One side of a machine cabinet has to be covered around a wide drawer. The welded frame is 1,170 mm long and 299 mm high, made of 30 mm tubes, with screw holes for 4.2 mm tapping screws on the centre lines of the upper and lower tubes, at mid-length and 400 mm to each side. The drawer is 1,056 mm long and 191 mm high, and its front closes flush with the cover; the drawer's middle is 20 mm towards the machine's front from mid-length and its lower edge 49 mm above the frame's underside. Its front sheet stops 9 mm short of the end towards the machine's rear, where the drawer's end wall starts 9 mm behind the front's face. The slides beneath it are 19 mm high; their tracks stay inside, and only the runners, the upper 13 mm, come out. The cover carries no load, and 120 are made a year.

What is left around the drawer is a narrow frame of sheet. It carries nothing and the tubes back it up, so 1 mm 5052 aluminium is enough, cut by laser in one piece and powder coated.

The opening is 1,062 x 214 mm. It clears the drawer by 3 mm at the top and both ends. At the rear end the front sheet stops 9 mm short, so the gap beside it is 12 mm, and dust can get round the end wall into the drawer. Below, the opening goes down 20 mm, which is the full height of the slides and 1 mm more. Only their runners pass out there, and they clear its lower edge by 7 mm. That leaves an open slot under the front when the drawer is shut, and dust can enter by it.

The strips are 28 mm wide below, 55 mm above, and 34 and 74 mm at the ends, so the sheet is limp until its six screws are in. Their holes are 5.5 mm for 4.2 mm screws, to allow for a welded frame. The panel is about 2 mm lower than the frame, so its edges don't stand out.

The model, in CadQuery:

```python
"""Left panel. The origin is the middle of its inner face, with x to the machine's front, y up and z outward.

TABLE_Z, FRAME_Z, PANEL_Z and TRAY_Z are heights above the bench, and the frame's underside is at FRAME_Z. TRAY_Y counts to the machine's rear.
"""

import cadquery as cq

TABLE_T = 1.2
TABLE_Z = 330  # top face of the machine's table above the bench
TUBE = 30
FRAME_D = 1170
FRAME_Z = 30
LEG_L = TABLE_Z - TABLE_T - FRAME_Z
PANEL_T = 1
PANEL_H, PANEL_R, PANEL_Z = LEG_L - 2, 3, FRAME_Z + LEG_L / 2
PANEL_SCREW_X = (-400, 0, 400)
PANEL_SCREWS = [(x, s * (LEG_L - TUBE) / 2) for x in PANEL_SCREW_X for s in (-1, 1)]
PANEL_HOLE = 5.5
TRAY_Y = -20
TRAY_Z = 79
TRAY_L = 1056
TRAY_H = 191
DRAWER_GAP = 3
SLIDE_H = 19

panel = (
    cq.Workplane("XY")
    .box(FRAME_D, PANEL_H, PANEL_T, centered=(True, True, False))
    .edges("|Z")
    .fillet(PANEL_R)
    .faces(">Z")
    .workplane(origin=(0, 0, 0))
    .pushPoints(PANEL_SCREWS)
    .hole(PANEL_HOLE)
)

along = (-TRAY_Y - TRAY_L / 2 - DRAWER_GAP, -TRAY_Y + TRAY_L / 2 + DRAWER_GAP)
high = (TRAY_Z - SLIDE_H - 1 - PANEL_Z, TRAY_Z + TRAY_H + DRAWER_GAP - PANEL_Z)
opening = (
    cq.Workplane("XY", origin=(along[0], high[0], 0))
    .box(along[1] - along[0], high[1] - high[0], PANEL_T, centered=False)
    .edges("|Z")
    .fillet(2)
)

result = panel.cut(opening)  # the drawer's opening
```
